This part closes the drive end of an oil-filled vibrator housing and lets the shaft out. Datum is the housing's end face, 130 mm across, with four M8 threads 18 mm deep on a 110 mm circle. Inside its 90 mm bore a ball bearing's outer ring lies 3.5 mm below the face, and the cover has to keep that ring from creeping outward. A 0.5 mm gasket goes between cover and housing. The shaft is 35 mm thick here and carries a bought 35 x 52 x 7 lip seal, which the cover holds. A pulley 103 mm across starts 19 mm out from the face, and nothing may touch it, bolt heads included. Everything shakes at 70 Hz in dust and rain. We build 2,000 a year.

Cast iron suits a round, stiff lid that is turned all over its seats. The flange is 130 mm across and 10 mm thick. With the gasket and 5.3 mm bolt heads it reaches 15.8 mm, which leaves about 3 mm to the pulley.

A spigot 4 mm long passes the gasket and ends on the bearing's outer ring, 3.5 mm down the bore. It is 89.9 mm across, so it also centres the seal on the shaft. Its 80 mm bore keeps it clear of the inner ring.

The seal's 52 mm seat is cut from the inside, 7.5 mm deep, with a small lead-in. The 2.5 mm of metal left outside it forms a stop with a 40 mm hole, so the seal can't walk out and the shaft turns free. Seat and spigot are turned in one chucking to keep them in line. Four 9 mm holes take the M8 bolts.

The part in FreeCAD (millimetres):

```python
"""Seal cover. z = 0 is the flange's inner face, which lies on the gasket, 0.5 mm out from the housing's end face; z points away from the housing."""

import math

import FreeCAD as App
import Part
from FreeCAD import Vector


def sin(angle): return math.sin(math.radians(angle))


def cos(angle): return math.cos(math.radians(angle))


def polar(r, angle): return (r * cos(angle), r * sin(angle))


M8_CLEAR = 9
HOUSING_D = 130
BEARING_OD = 90
SEAL_D = 35
SEAL_OD = 52
SEAL_W = 7
COVER_T = 10
COVER_PCD = 110
SPIGOT_L = 4
SPIGOT_BORE = 80
COVER_BOLTS = [polar(COVER_PCD / 2, 45 + 90 * k) for k in range(4)]


def revolved(profile):
    """A round body about z from its half section (radius, z)."""
    points = [Vector(r, 0, z) for r, z in profile]
    face = Part.Face(Part.makePolygon(points + points[:1]))
    return face.revolve(Vector(0, 0, 0), Vector(0, 0, 1), 360)


COVER_OUTSIDE = [(SPIGOT_BORE / 2, -SPIGOT_L), (BEARING_OD / 2 - 0.55, -SPIGOT_L), (BEARING_OD / 2 - 0.05, 0.5 - SPIGOT_L), (BEARING_OD / 2 - 0.05, 0),
                 (HOUSING_D / 2, 0), (HOUSING_D / 2, COVER_T - 1), (HOUSING_D / 2 - 1, COVER_T)]
SEAL_SEAT = [(SEAL_OD / 2 + 0.4, 0), (SEAL_OD / 2, 1), (SEAL_OD / 2, SEAL_W + 0.5), (SEAL_D / 2 + 2.5, SEAL_W + 0.5), (SEAL_D / 2 + 2.5, COVER_T)]
inside = [*SEAL_SEAT[::-1], (SPIGOT_BORE / 2, 0)]

lid = revolved(COVER_OUTSIDE + inside)
for x, y in COVER_BOLTS:
    lid = lid.cut(Part.makeCylinder(M8_CLEAR / 2, COVER_T + 2, Vector(x, y, -1)))

result = lid
Part.show(result)
```
